A suction tool's frame has two upright legs with inner faces 520 mm apart, and two of these bars, one 93 mm above the other, tie them together. A steel plate that carries the whole tool is screwed to one face of both bars, with four M8 screws in each: at 125 mm either side of the middle, in pairs 30 mm apart in height. The load ahead of the frame pulls the upper bar off that plate with 7.6 kN and presses the lower one on. Through each leg come two M8 screws, side by side 30 mm apart and 15 mm below the bar's axis, into the bar's end. Integrators alter these frames on site; 120 bars a year.

Because the frame will be altered on site, I use slotted aluminium profile, which takes screws anywhere along its length without drilling or welding. The 60 x 60 size has two slots a face, 30 mm apart, which match the plate's pairs of screws. In the upper bar each of the four slot nuts is pulled with 7.6 / 4 = 1.9 kN.

The bar is sawn to 520 mm, the gap between the legs. Its square ends set the frame square, so the saw cut is the one that matters.

The profile has four cores, and two of them, 30 mm apart, are tapped M8 at both ends, 24 mm deep. Two screws an end stop the bar from turning in its joint. The surface is anodised, and the piece needs no other machining.

The part in FreeCAD (millimetres):

```python
"""Cross bar, along X from its end at x = 0, with z up: the tapped cores are the lower two."""

import FreeCAD as App
import Part
from FreeCAD import Vector

CORE = {4: 3.3, 5: 4.2, 6: 5, 8: 6.8, 10: 8.5, 12: 10.2, 16: 14, 20: 17.5}
BIG, SLOT_PITCH, SLOT_W, SLOT_LIP = 60, 30, 8.2, 3
SLOT_DEEP, CORE_TAP = 9.2, 24  # screws into the cores, their heads sunk through the slots
LEG_Y = 290
CROSS_L = 2 * LEG_Y - BIG
SLOTS = (-SLOT_PITCH / 2, SLOT_PITCH / 2)


def prism(points, length):
    """A closed outline of (y, z) points, extruded along X from x = 0."""
    corners = [Vector(0, y, z) for y, z in points]
    return Part.Face(Part.makePolygon(corners + corners[:1])).extrude(Vector(length, 0, 0))


def slot_profile(side, length):
    """Aluminium profile with 8 mm T-slots, along X: 60 x 60 with two slots a face."""
    wide, straight, floor, deep = 8.25, 5.2, 4.25, SLOT_DEEP
    half = [(side / 2 + 1, SLOT_W / 2), (side / 2 - SLOT_LIP, SLOT_W / 2), (side / 2 - SLOT_LIP, wide), (side / 2 - straight, wide), (side / 2 - deep, floor)]
    bar = Part.makeBox(length, side, side, Vector(0, -side / 2, -side / 2))
    bar = bar.makeFillet(2, [e for e in bar.Edges if e.BoundBox.XLength > length / 2])
    cuts = []
    for offset in SLOTS:
        slot = prism([(u, offset + v) for u, v in half] + [(u, offset - v) for u, v in half[::-1]], length)
        for i in range(4):
            cuts.append(slot.rotated(Vector(0, 0, 0), Vector(1, 0, 0), 90 * i))
    for y in SLOTS:
        for z in SLOTS:
            cuts.append(Part.makeCylinder(CORE[8] / 2, length, Vector(0, y, z), Vector(1, 0, 0)))
    cuts.append(prism([(i * u, i * v) for i in (1, -1) for u, v in ((20, -2), (20, 2), (2, 20), (-2, 20))], length))
    return bar.cut(cuts)


side = BIG
length = CROSS_L
taps = (0, CROSS_L)
cores = [(y, SLOTS[0]) for y in SLOTS]

piece = slot_profile(side, length)
piece = piece.cut([
    Part.makeCylinder(8 / 2, CORE_TAP, Vector(x, y, z), Vector(-1 if x else 1, 0, 0))
    for x in taps for y, z in cores
])

result = piece
Part.show(result)
```
